Inside a window handle's lever, this catch holds the lever shut until a button frees it. Positions are from its rocking axis, which lies across the lever, 17 mm below the pivot. Its seats are 3.5 mm wide and 13.2 mm apart end to end, open towards the sash until a cover closes them 1.7 mm behind the axis.

The button's stem, 6.5 mm above the axis, ends 4.2 mm in front and moves back 3 mm, in a chamber 5.9 mm wide, whose front wall, also 4.2 mm in front, stops the catch at rest. A 5 mm spring, 4 mm inside, presses 5.8 mm below the axis with 4 to 6 N. The backplate's seat lies 4 mm behind the axis. Its well is 10 mm wide there and ends 10.4 mm below the axis; bevels on the seat's edges, 2 mm deep, lead in from both sides. The lever's slot narrows to 9.8 mm where the lifted nose reaches, 4.5 mm in front of the axis, and to 9.6 mm at its far end. Forcing the lever brings 670 N sideways. 200,000 a year, greased, 50,000 cycles.

The stem pushes towards the sash and the nose must leave it, so the catch is a rocker. An 8 mm tail and 3 mm of stroke turn it asin(3/8) = 22 degrees. The nose drops 2.2 mm into the well and lifts 0.7 mm clear of the seat; its heel is cut away to lie level when lifted.

Die-cast zinc gives this outline without machining, parted in the middle plane and drafted both ways. Nickel plating serves the sliding faces.

The nose is 9.5 mm wide, to run free in the slot and the painted well. Its flanks lean only 1.5 degrees, like the well's walls, so side load does not lift it: 670 N on about 8 mm² is 84 MPa. Bevels of 25 degrees let it climb the ramps from either side.

The trunnions are 3.4 mm across and 12.4 mm long. Under the spring, a rounded saddle rolls as the catch rocks, and a small cone centres the coil.

The part in FreeCAD (millimetres):

```python
"""Catch. About the axis of its trunnions, with X across the lever, Y up along it and Z to the front, out from the sash. The nose's heel is cut away, to lie level with the seat when it is lifted."""

import FreeCAD as App
import Part
from FreeCAD import Vector
from math import asin, cos, degrees, radians, sin, tan

DRAFT = 1
CORE_DRAFT = 1.5
SEAT = 12
STROKE, ARM = 3, 8
ROCK = degrees(asin(STROKE / ARM))
CATCH_Z = 16
CATCH_W = 5.2
TRUNNION_D, TRUNNION_L, TAIL_R, ARM_TOP, ARM_T = 3.4, 12.4, 1.2, 2.2, 3.7
NOSE_W, NOSE_IN, NOSE_OUT = 9.5, 4.3, 10.7  # the nose runs free in the painted keep and at the narrow end of its drafted slot
ENGAGE, CLEAR = 2.2, 0.7  # the nose's depth in the keep, and its height over the seat when pressed
LEAD_IN, LEAD_ANGLE = 0.6, 25  # its bevels begin above the foot of the seat's ramps
SPRING_ARM, SADDLE_R, CONE_D, CONE_H = 5.8, 3.3, 2.6, 2  # the catch's saddle rolls under the spring, which stays straight

O, X, Y, Z = Vector(0, 0, 0), Vector(1, 0, 0), Vector(0, 1, 0), Vector(0, 0, 1)


def drafted(points, height):
    """A convex outline in YZ, raised along X with its walls leaning in."""
    inset = height * tan(radians(DRAFT))
    foot = [Vector(0, y, z) for y, z in points]
    head = []
    for before, corner, after in zip(foot[-1:] + foot[:-1], foot, foot[1:] + foot[:1]):
        a = (corner - before).normalize()
        b = (after - corner).normalize()
        head.append(corner + (b - a) * (inset / a.cross(b).Length) + Vector(height, 0, 0))
    outlines = [foot, head]
    for i in range(len(foot)):
        outlines.append([foot[i - 1], foot[i], head[i], head[i - 1]])
    faces = [Part.Face(Part.makePolygon(outline + outline[:1])) for outline in outlines]
    return Part.Solid(Part.Shell(faces))


def drafted_round(radius, height, angle):
    """A sector of a drafted round along X, turning from Z towards -Y."""
    top = radius - height * tan(radians(DRAFT))
    return Part.makeCone(radius, top, height, O, Z, angle).rotated(O, Vector(1, 0, 1), 180)


rock = radians(ROCK)
seat, crest = SEAT - CATCH_Z, -SPRING_ARM - SADDLE_R * tan(rock / 2)
tip, lifted = seat - ENGAGE, seat + CLEAR

nose = drafted([
    (-NOSE_IN, ARM_TOP),
    (crest, ARM_TOP),
    (crest - ARM, ARM_TOP - ARM * tan(rock)),
    (crest - ARM, tip),
    ((tip * cos(rock) - lifted) / sin(rock), tip),
    (-NOSE_IN, lifted / cos(rock) - NOSE_IN * tan(rock)),
], NOSE_W / 2)
# the saddle rounds the crest
saddle = Vector(0, -SPRING_ARM, ARM_TOP - SADDLE_R)
nose = nose.cut(drafted_round(2 * SADDLE_R, NOSE_W / 2, ROCK).translated(saddle))
nose = nose.fuse(drafted_round(SADDLE_R, NOSE_W / 2, ROCK).translated(saddle)).removeSplitter()
nose = nose.common(
    Part.makeCone(NOSE_OUT, NOSE_OUT - NOSE_W / 2 * tan(radians(DRAFT)), NOSE_W / 2, O, X)
)
# the flank leans like the keep's wall; sole and heel are bevelled for the ramps
flank = (
    Part.makeBox(10, 40, 40, Vector(0, -20, -20))
    .rotated(O, Y, CORE_DRAFT)
    .translated(Vector(NOSE_W / 2, 0, seat))
)
nose = nose.cut(flank)
for turn, z in ((0, tip + LEAD_IN), (ROCK, lifted + LEAD_IN / 2)):
    bevel = (
        Part.makeBox(40, 40, 20, Vector(-20, -20, -20))
        .rotated(O, Y, -LEAD_ANGLE)
        .translated(Vector(NOSE_W / 2, 0, z))
        .rotated(O, X, turn)
    )
    nose = nose.cut(bevel)

# the tail starts inside the trunnion and ends in a half round
tail_top = TAIL_R - CATCH_W / 2 * tan(radians(DRAFT))
tail = Part.Face(Part.makePolygon([
    Vector(0, 0, -TAIL_R),
    Vector(0, 0, TAIL_R),
    Vector(CATCH_W / 2, 0, tail_top),
    Vector(CATCH_W / 2, 0, -tail_top),
    Vector(0, 0, -TAIL_R),
])).extrude(Vector(0, ARM, 0))
tail_end = drafted_round(TAIL_R, CATCH_W / 2, 180).rotated(O, X, 180).translated(Vector(0, ARM, 0))
tail = tail.fuse(tail_end).removeSplitter().rotated(O, X, ROCK)
trunnion = Part.makeCone(
    TRUNNION_D / 2,
    TRUNNION_D / 2 - TRUNNION_L / 2 * tan(radians(DRAFT / 2)),
    TRUNNION_L / 2,
    O,
    X,
)
# the cone that centres the spring
cone = (
    Part.makeCone(
        CONE_D / 2,
        CONE_D / 2 - CONE_H * tan(radians(15)),
        CONE_H,
        Vector(0, 0, SADDLE_R - 0.4),
    )
    .rotated(O, X, ROCK / 2)
    .translated(saddle)
)
half = drafted([
    (-SPRING_ARM, ARM_TOP - ARM_T),
    (0, ARM_TOP - ARM_T),
    (ARM / 2, STROKE / 2),
    (0, ARM_TOP),
    (-SPRING_ARM, ARM_TOP),
], CATCH_W / 2)
half = half.fuse(tail).fuse(nose).fuse(trunnion).removeSplitter()
catch = half.fuse(half.mirror(O, X)).removeSplitter()
catch = catch.fuse(cone).removeSplitter()

result = catch
Part.show(result)
```
